Removable half of a hard ball, 100 mm across, that the user unscrews by hand to change cells. Datum: ball centre, Z along the axle; this half is on +Z, its pole flat at z = 48.

- Other half: a spigot of 94.4 mm up to z = 4.8, rim face at z = -3.5. Its right-hand thread is 96 mm over the crests, with 3 mm pitch and 1.5 turns.
- Axle: the free end, 5 mm across, stops at z = 39.5. It must find its place blind as the half is screwed on, and it loads it with about 500 N sideways in a fall.
- Button: 14 mm across, travel 3 mm. Two legs at ±X, 4 mm wide and 5.9 to 7 mm from the axis, pass inward, with 0.6 mm barbs that catch at z = 39. Its skirts stop at z = 41, where a spring 7 mm across and 6 mm inside also stands.
- Inside, the works reach z = 31.3 on the axis and 45.7 mm from the centre.
- 100,000 a year.

The half is moulded in ABS with a 2 mm wall. The inside thread is the costly feature for a mould, so I shape it to strip. It is 0.8 mm deep with round crests and a 35 degree flank, and a stripper ring pushes the rim off the core with 0.8 / 47.4 = 1.7% of stretch. No unscrewing core is needed.

A cup of 14.2 mm bore, sunk 7 mm into the pole, guides the button. Its 2 mm floor is the stop for the skirts, and the barbs catch under it. Two slots pass the legs, and a low boss centres the spring.

Below the cup a 9 mm hub holds the axle's end. A cone 7.2 mm wide at its mouth leads the axle into a blind hole of about 5.2 mm, whose floor stops the axle after 0.25 mm. Four ribs, set between the slots, brace the cup. Outside are 24 grip flutes.

The part in FreeCAD (millimetres):

```python
"""Button shell. The half that the user unscrews to reach the cells. Its hub holds the button and the axle's loose end."""

import math
import FreeCAD as App
import Part
from FreeCAD import Vector

SHELL_R, SHELL_WALL, POLE_Z = 50, 2, 48
RIM_Z = -3.5
SPIGOT_Z = 4.8
THREAD_D, THREAD_PITCH, THREAD_DEPTH, THREAD_TURNS = 96, 3, 0.8, 1.5
THREAD_ROOT, THREAD_CREST, THREAD_START, THREAD_PLAY = 2.2, 0.7, -2.1, 0.2
THREAD_RAMP, THREAD_ROUND = 35, 0.5  # a round-crested bottle thread: its bearing flank lies at this angle to the axis, and strips off the core
FLUTES, FLUTE_R, FLUTE_DEPTH, FLUTE_LATITUDE = 24, 2.5, 0.5, 28  # a grip for the fingers on each half
CUP_BORE, CUP_FLOOR_Z, CUP_WALL, CUP_FLOOR_T = 14.2, 41, 1.5, 2
SEAT_D, SEAT_Z, SEAT_MOUTH = 9, 32.5, 7.2  # the loose end of the axle finds its blind seat through a cone
AXLE_D = 5
AXLE_END = 39.5
SLIP = 0.15
END_PLAY = 0.25
BUTTON_D = 14
LEG_W = 4
LEG_T = 1.1
BARB = 0.6
SPRING_D = 7
SPRING_WIRE = 0.5
SPRING_PILOT = 1.2
RIB = 1.2
DRAFT = 1
FINE_DRAFT = 0.6
LEAD_IN = 0.4

ORIGIN, Z_AXIS = Vector(0, 0, 0), Vector(0, 0, 1)


def polar(radius, angle):
    return radius * math.cos(math.radians(angle)), radius * math.sin(math.radians(angle))


def lean(depth, draft=DRAFT):
    return abs(depth) * math.tan(math.radians(draft))


def post(at, z0, z1, d, draft=FINE_DRAFT):
    """A boss or a cored hole from z0 to z1, d across at z1 and wider toward z0."""
    base, way = Vector(*at, z0), Vector(0, 0, z1 - z0)
    if draft:
        body = Part.makeCone(d / 2 + lean(z1 - z0, draft), d / 2, abs(z1 - z0), base, way)
    else:
        body = Part.makeCylinder(d / 2, abs(z1 - z0), base, way)
    return body.rotated(base, Z_AXIS, 90)  # keeps the seam clear of the leg slots


def hole(at, z0, z1, d, draft=0, mouths=()):
    """A cored hole, with a lead-in at each of the heights in mouths."""
    tools = [post(at, z0, z1, d, draft)]
    for z in mouths:
        wide = d + 2 * lean(z - z1, draft)
        tools.append(post(at, z, z + math.copysign(LEAD_IN, (z0 + z1) / 2 - z), wide - 0.02, 45))
    return tools


def outline(*corners):
    """Points in the XZ plane from (r, z) corners."""
    return [Vector(r, 0, z) for r, z in corners]


def turned(*corners):
    """Revolves an outline of (r, z) corners about Z."""
    points = outline(*corners)
    return Part.Face(Part.makePolygon(points + points[:1])).revolve(ORIGIN, Z_AXIS, 360)


AXIS = (0, 0)


def on_sphere(radius, z):
    return math.sqrt(radius**2 - z**2), z


def rounded(before, corner, after, radius):
    """The start, middle and end of the arc that rounds a corner."""
    u, v = (before - corner).normalize(), (after - corner).normalize()
    half = u.getAngle(v) / 2
    middle = (u + v).normalize()
    reach = radius / math.tan(half)
    return corner + u * reach, corner + middle * (radius / math.sin(half) - radius), corner + v * reach


def helix_ridge(root_r, crest_r, root_w, crest_w, lead, z, turns, skew, corner):
    """A right-hand ridge that starts on +X at height z, as half turns. Its foot sinks into the wall; its crest lies skew higher, with round corners."""
    foot, sunk = root_r - math.copysign(0.25, crest_r - root_r), 0.25 / abs(crest_r - root_r)
    foot_w, foot_z, crest_z = root_w + (root_w - crest_w) * sunk, z - skew * sunk, z + skew
    a, b, c, d = outline((foot, foot_z - foot_w / 2), (crest_r, crest_z - crest_w / 2), (crest_r, crest_z + crest_w / 2), (foot, foot_z + foot_w / 2))
    low, high = rounded(a, b, c, corner), rounded(b, c, d, corner)
    section = Part.Wire([
        Part.LineSegment(a, low[0]).toShape(),
        Part.Arc(*low).toShape(),
        Part.LineSegment(low[2], high[0]).toShape(),
        Part.Arc(*high).toShape(),
        Part.LineSegment(high[2], d).toShape(),
        Part.LineSegment(d, a).toShape(),
    ])
    path = Part.makeHelix(lead, lead / 2, root_r)
    path.translate(Vector(0, 0, z))
    ridge = Part.Wire(path).makePipeShell([section], True, True)
    return [ridge.rotated(ORIGIN, Z_AXIS, 180 * k).translated(Vector(0, 0, k * lead / 2)) for k in range(round(2 * turns))]


RAMP_RUN = 1 / math.tan(math.radians(THREAD_RAMP))  # of the bearing flank, for each mm of depth
THREAD_SKEW = THREAD_DEPTH * RAMP_RUN - (THREAD_ROOT - THREAD_CREST) / 2


def flutes():
    """Shallow grooves along the meridians; they open toward the pole, and so leave the cavity."""
    flute = Part.makeCylinder(FLUTE_R, 20, Vector(SHELL_R + FLUTE_R - FLUTE_DEPTH, 0, -10))
    flute = flute.rotated(ORIGIN, Vector(0, 1, 0), -FLUTE_LATITUDE)
    return [flute.rotated(ORIGIN, Z_AXIS, (180 + 360 * k) / FLUTES) for k in range(FLUTES)]


def hub_ribs(root_z, top_z, inner_r, count):
    """Gussets from a hub out to the shell's wall."""
    way = math.copysign(1, top_z - root_z)
    outer_r, wall_z = on_sphere(SHELL_R - SHELL_WALL / 2, root_z + way * 2.5)
    root_y = RIB / 2 + 0.1
    top_y = root_y - lean(top_z - root_z + way, FINE_DRAFT)
    end = [
        Vector(inner_r, -root_y, root_z - way),
        Vector(inner_r, root_y, root_z - way),
        Vector(inner_r, top_y, top_z),
        Vector(inner_r, -top_y, top_z),
    ]
    gusset = Part.Face(Part.makePolygon(end + end[:1])).extrude(Vector(outer_r + 2 - inner_r, 0, 0))
    limits = turned((0, root_z - way), (on_sphere(SHELL_R - SHELL_WALL, root_z)[0], root_z - way / 2), (outer_r, wall_z), (inner_r + 2.5, top_z - way * 0.2), (0, top_z - way * 0.2))
    return [gusset.rotated(ORIGIN, Z_AXIS, (180 + 360 * k) / count).common(limits) for k in range(count)]


def leg_slots(z0, z1):
    ring = post(AXIS, z0, z1, CUP_BORE, 0).cut(post(AXIS, z0, z1, BUTTON_D - 2 * (LEG_T + BARB), 0))
    width = LEG_W + 0.2
    return ring.common(Part.makeBox(2 * CUP_BORE, width, z1 - z0, Vector(-CUP_BORE, -width / 2, z0)))


inside, bore = SHELL_R - SHELL_WALL, THREAD_D / 2 + THREAD_PLAY
roof_z, cup_z, ledge_z = POLE_Z - SHELL_WALL, CUP_FLOOR_Z - CUP_FLOOR_T, SPIGOT_Z + 0.3

band = polar(SHELL_R, DRAFT)
pole = outline(on_sphere(inside, roof_z), (0, roof_z), (0, POLE_Z), on_sphere(SHELL_R, POLE_Z))
rim = outline(band, (band[0] + lean(band[1] - RIM_Z), RIM_Z), (bore + 0.3, RIM_Z), (bore + lean(8), RIM_Z + 0.15), (bore, ledge_z), on_sphere(inside, ledge_z + 0.5))
outer_arc = Part.Arc(pole[-1], outline(polar(SHELL_R, 45))[0], rim[0]).toShape()
inner_arc = Part.Arc(rim[-1], outline(polar(inside, 45))[0], pole[0]).toShape()
section = Part.Wire(Part.makePolygon(pole).Edges + [outer_arc] + Part.makePolygon(rim).Edges + [inner_arc])
shell = Part.Face(section).revolve(ORIGIN, Z_AXIS, 360)

shell = shell.cut(flutes())
for half_turn in helix_ridge(bore, bore - THREAD_DEPTH, THREAD_ROOT, THREAD_CREST, THREAD_PITCH, THREAD_START, THREAD_TURNS, -THREAD_SKEW, THREAD_ROUND):
    shell = shell.fuse(half_turn)
shell = shell.fuse(post(AXIS, roof_z, cup_z, CUP_BORE + 2 * CUP_WALL, DRAFT))
for gusset in hub_ribs(roof_z, cup_z + 1, CUP_BORE / 2 + 0.5, 4):
    shell = shell.fuse(gusset)
shell = shell.fuse(post(AXIS, cup_z, SEAT_Z, SEAT_D, DRAFT))
for tool in hole(AXIS, POLE_Z, CUP_FLOOR_Z, CUP_BORE, FINE_DRAFT, [POLE_Z]):
    shell = shell.cut(tool)
shell = shell.fuse(post(AXIS, CUP_FLOOR_Z, CUP_FLOOR_Z + SPRING_PILOT, SPRING_D - 2 * SPRING_WIRE - 0.3, 0))  # centres the spring
for tool in hole(AXIS, SEAT_Z, AXLE_END + END_PLAY, AXLE_D + SLIP, FINE_DRAFT):  # its floor stops the axle in a fall on this pole
    shell = shell.cut(tool)
shell = shell.cut(turned((0, SEAT_Z), (SEAT_MOUTH / 2, SEAT_Z), (AXLE_D / 2, SEAT_Z + 1.7), (0, SEAT_Z + 1.7)))
shell = shell.cut(leg_slots(cup_z, CUP_FLOOR_Z))

result = shell
Part.show(result)
```
